- Purpose: keeps a cable sleeve still in the middle of a turning hollow shaft, so that the leads in it are not rubbed.
- Datum: the shaft's axis, on the rear face of a 10 mm bearing bridge; z rearward.
- Sleeve: 20 mm outside, on the axis, coming out of the shaft's rear end and on to z = 38.
- Fixing: the bridge's own two M6 screws, at x ±51, y 5, which pass through both pieces.
- In between turns a belt pulley: radius 28 over the belt, up to z = 20. The shaft's end reaches z = 25.
- The belt runs off downward, so that side must stay open.
- Load: the sleeve's weight, and the slight twist of four leads over half a turn each way.
- Yearly need: 300. Indoors, inside a closed housing.

The sleeve has to be held from behind the pulley while the screws lie in front of it, so the bracket must step over. A stirrup does that: a 30 mm wide strip of 3 mm S355, cut by laser and bent four times.

Inside, it is 70 mm wide and 28 mm high. That leaves 7 mm beside the belt and 3 mm behind the shaft's end. Its narrow legs stand left and right, so the belt runs off below untouched.

The feet lie flat on the bridge and share its screws, so no further threads are needed. The holes sit 5 mm above the strip's centre line, where the screws are. A 20.2 mm hole in the back takes the sleeve with 0.1 mm of play all round, enough to line it up with the shaft before it is welded in.

All bends have the same 3 mm inside radius, so one tool does them.

CAD program (CadQuery, mm):

```python
"""Sleeve bracket."""

import cadquery as cq

CLEARANCE = {3: 3.4, 4: 4.5, 5: 5.5, 6: 6.6, 8: 9, 10: 11}

BRACKET_T = 3
BRIDGE_SCREWS = [(51, 5), (-51, 5)]
SLEEVE_D = 20
SLEEVE_PLAY = 0.2
BRIDGE_EARS = (116, 26, 5, 0, -1)
STIRRUP_W, STIRRUP_H, STIRRUP_LEG = 30, 28, 35  # bracket of the sleeve, over the pulley
STIRRUP = [(-BRIDGE_EARS[0] / 2, 0), (-STIRRUP_LEG, 0), (-STIRRUP_LEG, STIRRUP_H), (STIRRUP_LEG, STIRRUP_H), (STIRRUP_LEG, 0), (BRIDGE_EARS[0] / 2, 0)]

# the other face of the sheet, from right to left
OUTSIDE = [
    (BRIDGE_EARS[0] / 2, BRACKET_T),
    (STIRRUP_LEG + BRACKET_T, BRACKET_T),
    (STIRRUP_LEG + BRACKET_T, STIRRUP_H + BRACKET_T),
    (-STIRRUP_LEG - BRACKET_T, STIRRUP_H + BRACKET_T),
    (-STIRRUP_LEG - BRACKET_T, BRACKET_T),
    (-BRIDGE_EARS[0] / 2, BRACKET_T),
]


def inner_bend(edge):
    c = edge.Center()
    return abs(c.x) < STIRRUP_LEG + BRACKET_T + 1 and 1 < c.z < STIRRUP_H + 1


def outer_bend(edge):
    c = edge.Center()
    return abs(c.x) < STIRRUP_LEG + BRACKET_T + 1 and not 1 < c.z < STIRRUP_H + 1


bracket = (
    cq.Workplane("XZ")
    .polyline(STIRRUP + OUTSIDE)
    .close()
    .extrude(STIRRUP_W / 2, both=True)
    .edges("|Y")
    .filter(inner_bend)
    .fillet(BRACKET_T)
    .edges("|Y")
    .filter(outer_bend)
    .fillet(2 * BRACKET_T)
)

screw_holes = cq.Workplane("XY").pushPoints(BRIDGE_SCREWS).circle(CLEARANCE[6] / 2).extrude(BRACKET_T)
sleeve_hole = cq.Workplane("XY").workplane(offset=STIRRUP_H).circle((SLEEVE_D + SLEEVE_PLAY) / 2).extrude(BRACKET_T)

result = bracket.cut(screw_holes).cut(sleeve_hole)
```
